Two parallel cross tubes carry the beds of a weeding cart. They are 50.8 mm square, 385 mm apart between centres, and end in the same plane. On each side of the cart something must shut both ends against rain and mud and hold the tubes parallel.

It is also where people take hold when they lift the empty beds to a new height, about 400 N a side. In work, up to 600 N passes vertically from one tube to the other through it.

Heights are from the tubes' centre line. At the widest setting a cushion slides out over the tube ends, and its fabric skirt hangs down to +28 mm, so stay below that. There is no limit underneath or outboard worth worrying about. Make it for 120 a year.

One flat bar does the work of two plugs and a brace. It is laser-cut from 4.76 mm S355, welded over both tube ends and powder coated, and stands on edge because all its loads are vertical.

The flat bar is 448 mm long and 56.8 mm high, or 76 mm with the grip below it. At the outer ends and along the bottom it stands 6 mm proud of the tubes, which gives a land for a fillet weld. The top is flush with the tubes at +25.4 mm, so the cushion's skirt passes 2.6 mm above it and does not catch.

Between the tubes 334 mm of the bar is free. With 600 N passing across, the bending at each tube is 600 x 334 / 2, or 100 N m. On 2,560 mm³ that is 39 MPa. Lifting by hand loads it less. The four corners have a 5 mm radius, but people grip the long lower edge between the tubes, and a bare edge 4.76 mm wide is a bad handle. With 400 N on two hands, each 80 mm across, it presses 400 / (2 x 80 x 4.76), or 0.53 MPa, into the fingers, which hurts. So a 20 mm round steel bar, 300 mm long with rounded ends, is welded along the lower edge midway between the tubes. It brings the pressure down to 400 / (2 x 80 x 20), or 0.13 MPa, and adds 0.7 kg. It ends 17 mm short of each tube, clear of the tubes' welds, and lies central in the flat bar's thickness, so that one piece fits either side of the cart. The flat bar's other edges are rounded to 0.5 mm to take off their sharpness.

CAD program (build123d, mm):

```python
"""Cradle end bar. Shuts both cross tubes and keeps them parallel; its top lies flush with theirs.
The beds are lifted by the round grip along its lower edge.

Drawn flat: y is height, with the tubes' centre line at y = -63, and z is the bar's thickness.
"""

from collections import namedtuple
from build123d import *

Section = namedtuple("Section", "kind w h wall")  # w is width, h is height; box corners are two walls in radius
T5 = 4.76
SQUARE = Section("box", 50.8, 50.8, 2.8)
CROSS_Z = -63
LINK_FOOT = (385, 8)
CROSS_AT = (0, LINK_FOOT[0])
END_BAR_LAND = 6
EDGE = 0.5  # radius that takes the sharpness off the flat bar
GRIP_D, GRIP_LENGTH, GRIP_END = 20, 300, 5  # a round bar and the radius of its ends
GRIP_WELD = 1  # the grip is drawn this far into the lower edge, to stand for its weld
CROSS_TOP, CROSS_UNDER = CROSS_Z + SQUARE.h / 2, CROSS_Z - SQUARE.h / 2


def outline(*corners):
    """A sketch through corners (x, y) or (x, y, radius)."""
    with BuildSketch() as sketch:
        Polygon(*[corner[:2] for corner in corners], align=None)
        for x, y, *radius in corners:
            if radius:
                fillet(sketch.vertices().sort_by_distance((x, y, 0))[0], radius[0])
    return sketch.sketch


reach, low = SQUARE.w / 2 + END_BAR_LAND, CROSS_UNDER - END_BAR_LAND
with BuildPart() as grip:
    Cylinder(GRIP_D / 2, GRIP_LENGTH, rotation=(0, 90, 0))
    fillet(grip.edges().filter_by(GeomType.CIRCLE), GRIP_END)
with BuildPart() as bar:
    extrude(outline((CROSS_AT[0] - reach, low, 5), (CROSS_AT[1] + reach, low, 5), (CROSS_AT[1] + reach, CROSS_TOP, 5), (CROSS_AT[0] - reach, CROSS_TOP, 5)), T5)
    fillet(bar.edges().group_by(Axis.Z)[0] + bar.edges().group_by(Axis.Z)[-1], EDGE)
    with Locations((sum(CROSS_AT) / 2, low - GRIP_D / 2 + GRIP_WELD, T5 / 2)):  # central, so that the bar fits either side
        add(grip.part)

result = bar.part
```
